A steel stand carries a heavy measuring table on four air springs. This rail joins two legs along the front or the rear, at the top of the stand. The shop has a saw, a drill and one welder. Lengths are from the rail's middle, positive to the right as seen from inside the stand.

- Its outer face and ends fit between angle legs whose inner faces are 1868 mm apart.
- At each end it meets a 75 mm square end rail at the same level, at a right angle.
- A corner plate at each end brings 3.2 kN onto its top, between 698 and 865 mm. The legs' flanges begin at 865 mm.
- Cross members 150 x 50 mm butt on the inner face at ±525 mm, flush with the top.
- Air-tube clips with M4 screws go on the inner face. The front rail needs one at 700 mm, 20 mm below mid-height. The rear rail needs three at −300, 0 and 300 mm, 10 mm above it.
- 80 rails a year.

Stock square tube suits a shop with a saw and a welder, so the rail is 75 x 75 x 4 mm tube in S235, welded in place and painted. The section matches the end rails, so faces and tops line up without packing.

Both ends are mitred at 45°. The rail is sawn 1868 mm long on its outer face and 1718 mm on its inner face. The mitres close the corners without end caps. The legs are rolled angle with a root radius of about 9 mm, and sharp outer tips would run up to 3.7 mm into it. Before the rail goes in, the welder therefore grinds the last 10 mm of the outer face to a flat that starts flush and is 2.9 mm deep where it meets the mitre. It clears the root by 0.4 mm and makes the rail 1862 mm long overall. That leaves 1.1 mm of the wall there, so the corner stays closed. The end rails' tips sit in the same roots, so their designer is asked for the same flat, 10 mm long and 2.9 mm deep.

The load lands near the legs, which keeps bending small. At worst 3.2 kN acts 167 mm from a leg's flange. With a section modulus of about 24 000 mm³ that gives 22 MPa, far below the 235 MPa yield.

The 4 mm wall takes more than five turns of an M4 thread, so the clip holes are tapped straight through it. Every rail gets all four holes, and can then go to the front or the rear.

There is also a 6 mm hole in the middle of the underside.

CAD program (CadQuery, mm):

```python
"""Upper rail. A long rail that is tapped for the tube clips; front and rear are alike, so either fits either place."""

import cadquery as cq

STAND_L = 1880
LEG_T = 6
RAIL = 75
WALL = 4
RAIL_X = (STAND_L - RAIL) / 2 - LEG_T
TIP_L, TIP_DEPTH = 10, 2.9  # flat ground on each outer tip, to clear the leg's root radius of about 9
VENT_D = 6  # lets welding gas out of the closed tubes
CLIP_SCREW = 4
RAIL_CLIP_PITCH = 300
RAIL_CLIPS = [(700, -20), *[(n * RAIL_CLIP_PITCH, 10) for n in (-1, 0, 1)]]  # along and over the middle of an upper rail's inner face


def box_tube(w, h, wall, length):
    """Stock tube along z, about its middle."""
    bore = cq.Workplane().box(w - 2 * wall, h - 2 * wall, length).edges("|Z").fillet(wall)
    return cq.Workplane().box(w, h, length).edges("|Z").fillet(2 * wall).cut(bore)


def mitred_rail(half):
    """Lies along its z, with y up and x toward the outside of the stand."""
    tip = half + RAIL / 2
    mitres = (
        cq.Workplane("XZ")
        .polyline([
            (-RAIL, -half + RAIL),
            (RAIL / 2 - TIP_DEPTH, TIP_DEPTH - tip),
            (RAIL / 2 + TIP_DEPTH, 2 * TIP_L - TIP_DEPTH - tip),  # the flat runs on, clear of the tube
            (RAIL / 2 + TIP_DEPTH, tip - 2 * TIP_L + TIP_DEPTH),
            (RAIL / 2 - TIP_DEPTH, tip - TIP_DEPTH),
            (-RAIL, half - RAIL),
        ])
        .close()
        .extrude(RAIL, both=True)
    )
    return (
        box_tube(RAIL, RAIL, WALL, 2 * half + RAIL)
        .intersect(mitres)
        .copyWorkplane(cq.Workplane("XZ", origin=(0, -RAIL / 2, 0)))
        .pushPoints([(0, 0)])
        .hole(VENT_D, 2 * WALL)
    )


def make_long_rail():
    return mitred_rail(RAIL_X)


result = (
    make_long_rail()
    .copyWorkplane(cq.Workplane("ZY", origin=(-RAIL / 2, 0, 0)))
    .pushPoints(RAIL_CLIPS)
    .hole(CLIP_SCREW, 2 * WALL)
)
```
